Three planets turn on 4 mm hardened pins, 12.6 mm from the axis at 0, 120 and 240°, and this part gathers their force, 25 N m at the peak, into the output of a robot's joint drive. Measured back from the link's face: the bearing's inner ring (35 mm bore, 38.5 outside) lies at 2.5 to 7.5 mm under a flat flange, the fixed gear's teeth reach in to 38.1 mm across from 9 mm on, and the planets start at 9.2 mm. The link has a 16 mm pilot hole and six M3 bolts on a 27 mm circle (first at 30°), three M2.5 screws on that circle (first at 60°) hold the flange, the pins run on into the link as its dowels, and a 6 mm cable tube is bonded in the middle. Yearly need: 56,000.

Each pin carries 25 / (3 x 0.0126) = 661 N and overhangs to the rear, so it needs a stiff, tight seat. The carrier is turned from 42CrMo4 and holds each pin over 6.25 mm, in a hole reamed 0.02 mm under size. The same pins enter the link, so the three holes are held to a position of 0.02 mm.

The bearing's inner ring is pressed on a 35.01 mm seat against a 37 mm shoulder. The shoulder backs the ring by 1 mm and still passes the gear's teeth by 0.5 mm. The seat ends 0.25 mm below the ring's face, so the link's bolts squeeze the ring between flange and shoulder.

The rear face lies at 9 mm, 0.2 mm clear of the planets. At the front a pilot of 15.98 mm stands 1.5 mm into the link and centres it. All nine threads go right through, which makes drilling and tapping simple. The tube's bore is 6.03 mm, with room for adhesive.

The model, in OpenSCAD:

```openscad
// Small output carrier.

$fn = 96;
eps = 0.01;

PRESS = 0.02;  // a pressed pin's hole is reamed so far under size
EDGE = 0.3;  // lead-in chamfer

module_size = 0.7;
face = -2.5;
pilot_d = 16;
pilot_high = 1.5;
bolt = 3;
bolt_circle = 27;
bearing = [35, 46, 5];  // bore, outside, width
neck = -9;
shoulder_d = 37;
tube = 6;

second = [16, 20, 56];  // teeth of sun, planet, ring
pin2 = 4;
PLANETS = 3;
BEARING_PRESS = 0.01;
BEARING_PROUD = 0.25;
FLANGE_SCREW = 2.5;

orbit = module_size * (second[0] + second[1]) / 2;
bearing_rear = face - bearing[2];
front = face - BEARING_PROUD;  // where the output carrier ends, under the bearing's face
through = 1 + front - neck;

module spaced(count, r, first = 0) {
    for (k = [0 : count - 1])
        rotate([0, 0, first + k * 360 / count])
            translate([r, 0, front])
                children();
}

module tap(d) {
    translate([0, 0, -through])
        cylinder(d = d, h = through + eps);
}

module ream(d, mouth) {
    sink = (mouth - d) / 2;
    translate([0, 0, -through])
        cylinder(d = d, h = through + eps);
    translate([0, 0, -sink])
        cylinder(r1 = d / 2, r2 = mouth / 2 + eps, h = sink + eps);
}

// The bearing's inner ring stands on the shoulder; the front face stays under the ring's,
// so that the output's bolts squeeze the ring through the flange.
module output_profile() {
    seat = (bearing[0] + BEARING_PRESS) / 2;
    bore = tube / 2 + 0.015;
    shoulder = shoulder_d / 2;
    pilot = pilot_d / 2 - 0.01;

    polygon([
        [bore + EDGE, pilot_high],
        [pilot - EDGE, pilot_high],
        [pilot, pilot_high - EDGE],
        [pilot, front],
        [seat - EDGE, front],
        [seat, front - EDGE],
        [seat, bearing_rear],
        [shoulder, bearing_rear],
        [shoulder, neck],
        [bore + EDGE, neck],
        [bore, neck + EDGE],
        [bore, pilot_high - EDGE]
    ]);
}

module output_cuts() {
    spaced(6, bolt_circle / 2, 30) tap(bolt);
    spaced(3, bolt_circle / 2, 60) tap(FLANGE_SCREW);
    spaced(PLANETS, orbit) ream(pin2 - PRESS, pin2 + 2 * EDGE);
}

difference() {
    rotate_extrude() output_profile();
    output_cuts();
}
```
